Design the top cover of a stirrer's drive that works in steam over a pot. It sits on a deck of 64 × 120 mm with 3.5 mm corners; take the deck's rim as height zero and its middle as origin. An upstand 2 mm high runs 2 mm inside that outline along the four sides; it stops 11.3 mm short of each corner and leaves a gap for the cord. Four 3.5 mm screws, 26.5 mm either side and 54.5 mm front and back, must reach through to threads that start 15 mm below the rim. The motor's coil, just behind the middle, ends at height 19 and needs 25 mm above it for push-on connectors. A snap-in rocker switch wants a 19 × 13 mm opening in a panel of 1.25 mm at most. The cord leaves on the left, 42.5 mm back, in a sleeve with an 11 mm neck, round-topped, flat on the rim and grooved for a 2.4 mm wall. The motor sheds 6 W and the walls reach 75 °C. Yearly quantity: 3,000.

Steam rules out vents, so the 6 W must leave through the walls, and the plastic has to stand 75 °C next to mains parts. Flame-retardant PC-ABS does that, and it moulds with a good surface in a bright colour.

The connectors above the coil set the height: 47 mm outside leaves 44.8 mm inside. Walls are 2.2 mm. The cover is 0.8 mm smaller than the deck all round, so a small mismatch does not show as an overhang.

Each upper corner is cut back 13 mm, down to a ledge at 24 mm. Screws 50 mm long then reach 11 mm into their threads; from the top face they would have to be 73 mm.

A rebate inside the rim laps over the deck's upstand and makes a longer path for steam. The cord's notch is open at the bottom, so the cover drops over the sleeve. Round the 19.2 × 13.2 mm switch opening, the top is thinned to 1.2 mm for the latches.

The part in CadQuery (millimetres):

```python
"""Cover. Closed against the pot's steam; the motor's 6 W of loss leave through the walls.

z = 0 is the deck's rim and +y is back; the deck's middle lies at y = -27.5, not at the origin.
"""

from math import radians, tan
import cadquery as cq

BOX_W = 64
BOX_L = 120
BOX_Y = -27.5
BOX_R = 3.5
DRAFT = 0.8
COVER_H, COVER_IN, COVER_WALL, LEDGE_H, RECESS, COVER_EDGE = 47, 0.8, 2.2, 24, 13, 3
SCREW_IN = 5.5
SCREW_BLOCK = 9.3
CLEAR = 3.9
LAP_IN, LAP_H = 2, 2  # the deck's upstand inside the cover
SWITCH_Y = 19
SWITCH_L = 19
SWITCH_W = 13
SWITCH_PANEL = 1.2
CORD_Y = 15
NECK_D = 11
SLEEVE_X = COVER_IN - BOX_W / 2
CORNERS = [(i * (BOX_W / 2 - SCREW_IN), BOX_Y + j * (BOX_L / 2 - SCREW_IN)) for i in (-1, 1) for j in (-1, 1)]


def drafted(plan, height, angle=DRAFT, edge=0):
    """A plan drawn up by height with walls that lean in; edge rounds the far end."""
    prism = cq.Workplane("XY", origin=(0, BOX_Y, 0)).placeSketch(plan).extrude(height, taper=angle)
    if edge:
        prism = prism.faces(">Z").edges().fillet(edge)
    return prism


def post(d, height, angle=0.5):
    """A drafted cone that cuts a screw hole, d across at its upper end."""
    return cq.Solid.makeCone(d / 2 + height * tan(radians(angle)), d / 2, height)


def box_plan(inset, notch=0, inside=3, outside=1.2):
    """The housing's outline, inset; notch takes a square out of each corner."""
    x, y = BOX_W / 2 - inset, BOX_L / 2 - inset
    if not notch:
        return cq.Sketch().rect(2 * x, 2 * y).vertices().fillet(BOX_R - inset).reset()
    u, v = BOX_W / 2 - notch, BOX_L / 2 - notch
    points = [
        (x, -v), (x, v), (u, v), (u, y), (-u, y), (-u, v),
        (-x, v), (-x, -v), (-u, -v), (-u, -y), (u, -y), (u, -v), (x, -v),
    ]
    corners = cq.selectors.BoxSelector((-u - 0.1, -v - 0.1, -1), (u + 0.1, v + 0.1, 1))
    return (
        cq.Sketch()
        .polygon(points)
        .vertices(">X or <X or >Y or <Y")
        .fillet(outside)
        .reset()
        .vertices(corners)
        .fillet(inside)
        .reset()
    )


def cover_body(wall):
    """The cover's outside, or with a wall the room in it."""
    upper = drafted(
        box_plan(COVER_IN + wall, COVER_IN + RECESS + wall, 4.5 + wall, 4.5 - wall),
        COVER_H - wall,
        edge=COVER_EDGE - wall,
    )
    lower = drafted(box_plan(COVER_IN + wall, SCREW_BLOCK) if wall else box_plan(COVER_IN), LEDGE_H - wall)
    return upper.union(lower)


cover = cover_body(0).cut(cover_body(COVER_WALL))
cover = cover.cut(cq.Workplane("XY").pushPoints(CORNERS).eachpoint(post(CLEAR, LEDGE_H)))
cover = cover.cut(
    cq.Workplane("XY", origin=(0, SWITCH_Y, COVER_H)).box(SWITCH_L + 0.2, SWITCH_W + 0.2, 3 * COVER_WALL)
)

# A round-topped opening about the cord, flat where it sits on the deck's rim
cover = cover.cut(
    cq.Workplane("YZ", origin=(SLEEVE_X, 0, 0))
    .moveTo(CORD_Y - NECK_D / 2, 0)
    .lineTo(CORD_Y + NECK_D / 2, 0)
    .lineTo(CORD_Y + NECK_D / 2, NECK_D / 2)
    .threePointArc((CORD_Y, NECK_D), (CORD_Y - NECK_D / 2, NECK_D / 2))
    .close()
    .extrude(2 * COVER_WALL)
)

# A rebate for the deck's upstand, and a thin panel for the switch's latches
cover = cover.cut(
    cq.Workplane("XY", origin=(0, BOX_Y, 0))
    .placeSketch(box_plan(LAP_IN - 0.1, SCREW_BLOCK + 1.8, 0.5, 0.3))
    .extrude(LAP_H + 0.2)
)
cover = cover.cut(
    cq.Workplane("XY", origin=(0, SWITCH_Y, COVER_H - SWITCH_PANEL))
    .rect(SWITCH_L + 5, SWITCH_W + 3)
    .extrude(-COVER_WALL)
    .edges("|Z")
    .fillet(1)
)

result = cover
```
